This is the cylinder tube of a single-acting lifting ram in a pallet truck, 300 a year. Measure from the end that sits on the closed base. The base enters with a 49.9 mm spigot 4 mm long and must be joined permanently and oil-tight. A 20 mm long piston with a 50 mm seal then travels 120 mm; at full stroke the seal's groove ends at 137.5 mm and the piston meets the gland at 144 mm. The gland has a 49.9 mm nose, 12 mm long, with an O-ring between 147 and 150 mm, then an M54 × 1.5 thread, and its shoulder closes the tube at 171 mm. Oil pressure reaches 130 bar between base and piston. At the end of the stroke the gland takes the whole 25.5 kN. The space round the rod holds air, which must be able to escape.

The tube needs a smooth 50 mm bore, a strong thread at one end and a weldable other end. Seamless S355 tube, 60 mm outside, gives all that; it is bored, threaded and ground inside on its 171 mm length.

The end for the base has a bevel of 4 mm × 45° on its outer edge, to be welded full. The base is 60 mm across there too, so at a square end a weld from outside would find no groove and couldn't be trusted to fuse the 5 mm wall. The 1 mm left inside the bevel seats on the base. The filled groove carries 25.5 kN over 704 mm², which is 36 MPa.

At 130 bar the 5 mm wall sees 13 × 25/5 = 65 MPa. The thread leaves 3 mm of wall, but oil pressure never reaches that zone. It carries only the end-stop pull: 25.5 kN over 537 mm² is 47 MPa.

Between bore and thread a short cone opens from 50 to 52.4 mm. It leads the piston seal and the gland's O-ring into the bore after they have passed the thread.

One 2 mm hole at 141 mm vents and drains the space round the rod. It lies beyond the seal's last position at 137.5 mm, so in use the lip never crosses its edge and no pressure oil can reach it.

CAD program (FreeCAD, mm):

```python
"""Ram barrel. The end that sits on the base lies at z = 54, so each z is 54 more than the brief's measure."""

import FreeCAD as App
import Part
from FreeCAD import Vector

LIFT = 120
RAM_OD = 60
RAM_BORE = 50
RAM_SEAM = 54
RAM_BEVEL = 4  # at 45 degrees: the groove for the weld to the base
RAM_FLOOR = 58
PISTON_L = 20
GLAND_Z = RAM_FLOOR + PISTON_L + LIFT
GLAND_NOSE = 12
GLAND_IN = 27
GLAND_THREAD = 54
RAM_TOP = GLAND_Z + GLAND_IN


def turned(profile):
    """A solid of revolution about z, from the corners (r, z) of its half section."""
    points = [Vector(r, 0, z) for r, z in profile]
    face = Part.Face(Part.makePolygon(points + points[:1]))
    return face.revolve(Vector(0, 0, 0), Vector(0, 0, 1), 360)


THREAD_Z, THREAD_CORE = GLAND_Z + GLAND_NOSE, GLAND_THREAD - 1.6
RAM_TUBE_PROFILE = [(RAM_BORE / 2, RAM_SEAM), (RAM_OD / 2 - RAM_BEVEL, RAM_SEAM), (RAM_OD / 2, RAM_SEAM + RAM_BEVEL), (RAM_OD / 2, RAM_TOP), (GLAND_THREAD / 2, RAM_TOP), (GLAND_THREAD / 2, THREAD_Z),
                    (THREAD_CORE / 2, THREAD_Z), (THREAD_CORE / 2, THREAD_Z - 2.5), (RAM_BORE / 2, THREAD_Z - 4.5)]

tube = turned(RAM_TUBE_PROFILE)
vent = Part.makeCylinder(1, RAM_OD, Vector(0, 0, GLAND_Z - 3), Vector(1, 0, 0))
tube = tube.cut(vent)  # vents and drains the room round the rod

result = tube
Part.show(result)
```
